This is a long side member in the lower frame of a rover's body, lying between end walls 647.6 mm apart. Measure from its middle. Three cross beams, 20 mm square with M5 threads in their ends, butt against its inner side at 313.8 mm to each end and 115 mm toward the front.

A sheet wall lies flat on its outer side, so nothing may stand proud there. A suspension plate outside that wall is held by M5 screws 80 and 150 mm ahead, which pull or push with 700 N in all. The floor below is held by M4 screws at 92 and 277 mm ahead and 93 and 278 mm behind, and an equipment tray on top at 31 mm ahead and 125 and 283 mm behind. We need two a year.

Screws arrive from three sides at many places, and the lab may add more. Slotted 20 × 20 mm profile with a 6 mm slot takes them all with sliding nuts, so none of those positions needs a drilled thread. It is bought in 6063 and sawn to 644.6 mm, which leaves 1.5 mm at each end wall.

The only machining is for the three cross beams. A 5.5 mm hole goes through at each, counterbored 9.5 mm wide and 6.1 mm deep from the outer side. That depth reaches the slot's floor, so the screw head bears on the profile's solid core. An M5 head is 5 mm high and ends up 1.1 mm below the surface, clear of the wall.

The cross beam 115 mm ahead lies midway between the two suspension screws. It takes the 700 N end-on, so the rail hardly bends.

CAD program (CadQuery, mm):

```python
"""Lower rail."""

import cadquery as cq

ROCKER_Y = -108
CLEAR = {3: 3.4, 4: 4.5, 5: 5.5, 6: 6.6}
BODY_L = 650
BODY_Y = 7
SHEET = 1.2
BODY_FRONT, BODY_REAR = BODY_Y - BODY_L / 2, BODY_Y + BODY_L / 2
PROFILE = 20
PROFILE_R = 1.5
SLOT = 6
LIP = 1.6
SLOT_DEEP = 6.1
CORE_HOLE = 4.2
RAIL_IN = SHEET + PROFILE / 2
RAIL_L = BODY_L - 2 * SHEET - 3
END_CROSS = [BODY_FRONT + RAIL_IN, BODY_REAR - RAIL_IN]
LOWER_CROSS = [*END_CROSS, ROCKER_Y]
RAIL_BORE, RAIL_BORE_DEEP = 9.5, 6.1


def profile_bar(length):
    face, floor = PROFILE / 2, PROFILE / 2 - SLOT_DEEP
    flank = [(face + 1, SLOT / 2), (face - LIP, SLOT / 2), (face - LIP, 5.8), (floor + 3, 5.8), (floor, 2.8)]
    slot = (
        cq.Workplane("XY")
        .polyline([*flank, *[(x, -y) for x, y in flank[::-1]]])
        .close()
        .extrude(length / 2, both=True)
    )
    bar = (
        cq.Workplane("XY")
        .box(PROFILE, PROFILE, length)
        .edges("|Z")
        .fillet(PROFILE_R)
        .faces(">Z")
        .workplane()
        .hole(CORE_HOLE)
    )
    for angle in (0, 90, 180, 270):
        bar = bar.cut(slot.rotate((0, 0, 0), (0, 0, 1), angle))
    return bar


cross_members = LOWER_CROSS

rail = (
    profile_bar(RAIL_L)
    .copyWorkplane(cq.Workplane("YZ", origin=(PROFILE / 2, 0, 0)))
    .pushPoints([(0, y - BODY_Y) for y in cross_members])
    .cboreHole(CLEAR[5], RAIL_BORE, RAIL_BORE_DEEP)
)

result = rail
```
